Cover the belt drive on the left of a mower's deck. Measure y forward and z up from the deck's rear edge, and x from the machine's centre, left negative.

- Console: its top ends at y 190, z 195.
- Side panels, joined to this part: the left one's inner face is at x -368.5, the right one's left face at x -1.5, from y 186 to 378.
- Fuel tank: x from -167 rightward, y 383 to 494, z 235 to 420.
- A wall at x -151 to -148 parts belts from engine; the engine side stays open.
- Belt idler, 135 mm diameter, at (y 700, z 89); it moves 22 mm up and forward when slackened.
- The head's own belt cover turns about (y 789, z -69) with a radius of 107 mm, from x -306 to -156, and must pass under the front edge.

Rain, heat and vibration; hand loads only. 300 a year.

One sheet can run from the console over the belts and down in front, so I take DC01 of 1.52 mm, laser cut flat with its cut-outs, then rolled and folded. It rises just ahead of the console to a shoulder at y 242, z 355, rolled to a radius of 80 mm. It slopes down to a fold at y 796, z 169, and then drops to the deck. With the idler fully slackened, the slope still clears it by 16 mm.

The sheet is 367 mm wide only as far as y 378, where the tank begins. Beside the tank its edge keeps 8 mm off. In front of the tank it widens again to x -146, just past the wall, so that no gap opens over the belts.

The front edge comes down to z 2 at the outer side. From x -310 inward it ends at z 38, which lets the turning belt cover pass with about 5 mm to spare. The hood is painted white.

CAD program (OpenSCAD, mm):

```openscad
// Hood.

$fn = 180;

THIN = 1.52;
BEND_R = 2;  // inner radius
BODY_X = 370;
CONSOLE_H = 195;
HOOD_REAR = 192;
HOOD_FRONT = 831;
HOOD_APEX = [242, 355];
HOOD_NOSE = [796, 169];
HOOD_R = 80;
// the hood is cut away round engine and tank, and covers the belts
HOOD_STRIP_X = -146;
HOOD_NOTCH_Y = 378;
HOOD_TANK = [-175, 499];
// its lower edge over the deck, and over the arm's belt cover
HOOD_SKIRT = [2, 38];
HOOD_SKIRT_X = -310;

function polar(length, degrees, start = [0, 0]) = start + length * [cos(degrees), sin(degrees)];
function heading(a, b) = atan2(b.y - a.y, b.x - a.x);
function unit(v) = v / norm(v);
function xy(corner) = [corner.x, corner.y];

// The arc of radius r that rounds corner p between a and b.
function rounded(a, p, b, r) =
    let (
        u = unit(a - p),
        v = unit(b - p),
        half = acos(u * v) / 2,
        centre = p + unit(u + v) * r / sin(half),
        side = sign(cross(p - a, b - p)),
        first = heading(a, p) - 90 * side,
        sweep = side * (180 - 2 * half),
        steps = ceil($fn * abs(sweep) / 360)
    )
    [for (k = [0:steps]) polar(r, first + sweep * k / steps, centre)];

// Points through corners; a third number rounds that corner.
function outline(corners) =
    let (n = len(corners))
    [for (k = [0:n - 1])
        let (c = corners[k])
        each len(c) == 3
            ? rounded(xy(corners[(k + n - 1) % n]), xy(c), xy(corners[(k + 1) % n]), c[2])
            : [c]];

// The section of a sheet folded clockwise, whose metal lies to the right of
// the corners; a third number is an inner radius.
function folded(corners, t) =
    let (
        n = len(corners) - 1,
        points = [for (c = corners) xy(c)],
        rights = [for (k = [0:n - 1])
            let (way = unit(points[k + 1] - points[k])) [way.y, -way.x]],
        near = [for (c = corners) len(c) == 3 ? [c.x, c.y, c[2] + t] : c],
        far = [for (k = [n:-1:0])
            let (
                a = rights[max(k - 1, 0)],
                b = rights[min(k, n - 1)],
                q = points[k] + (a + b) * t / (1 + a * b)
            )
            len(corners[k]) == 3 ? [q.x, q.y, corners[k][2]] : q]
    )
    outline(concat(near, far));

function at_height(start, degrees, z) = polar((z - start.y) / sin(degrees), degrees, start);

HOOD_FALL = heading(HOOD_NOSE, [HOOD_FRONT, 0]);

top = heading(HOOD_APEX, HOOD_NOSE);

function on_top(y) = polar((y - HOOD_APEX.x) / cos(top), top, HOOD_APEX);

notch = on_top(HOOD_NOTCH_Y);
tank = on_top(HOOD_TANK[1]);
hem = at_height(HOOD_NOSE, HOOD_FALL, HOOD_SKIRT[0]);
lip = at_height(HOOD_NOSE, HOOD_FALL, HOOD_SKIRT[1]);
beside = norm(tank - notch);

module sheet() {
    translate([THIN - BODY_X, 0, 0])
        rotate([90, 0, 90])
            linear_extrude(BODY_X - 2 * THIN)
                polygon(folded([
                    [HOOD_REAR, CONSOLE_H],
                    concat(HOOD_APEX, HOOD_R - THIN),
                    concat(HOOD_NOSE, BEND_R),
                    hem
                ], THIN));
}

module engine_cut() {
    translate([0, notch.x, notch.y])
        rotate([top, 0, 0])
            linear_extrude(800, center = true)
                polygon(outline([
                    [HOOD_TANK[0], 0, 15],
                    [100, 0],
                    [100, 900],
                    [HOOD_STRIP_X, 900],
                    [HOOD_STRIP_X, beside, 5],
                    [HOOD_TANK[0], beside, 15]
                ]));
}

module skirt_cut() {
    translate([HOOD_SKIRT_X, lip.x, lip.y])
        rotate([HOOD_FALL, 0, 0])
            linear_extrude(10, center = true)
                translate([2, 2])
                    offset(r = 2)
                        square([400 - 4, 100 - 4]);
}

difference() {
    sheet();
    engine_cut();
    skirt_cut();
}
```
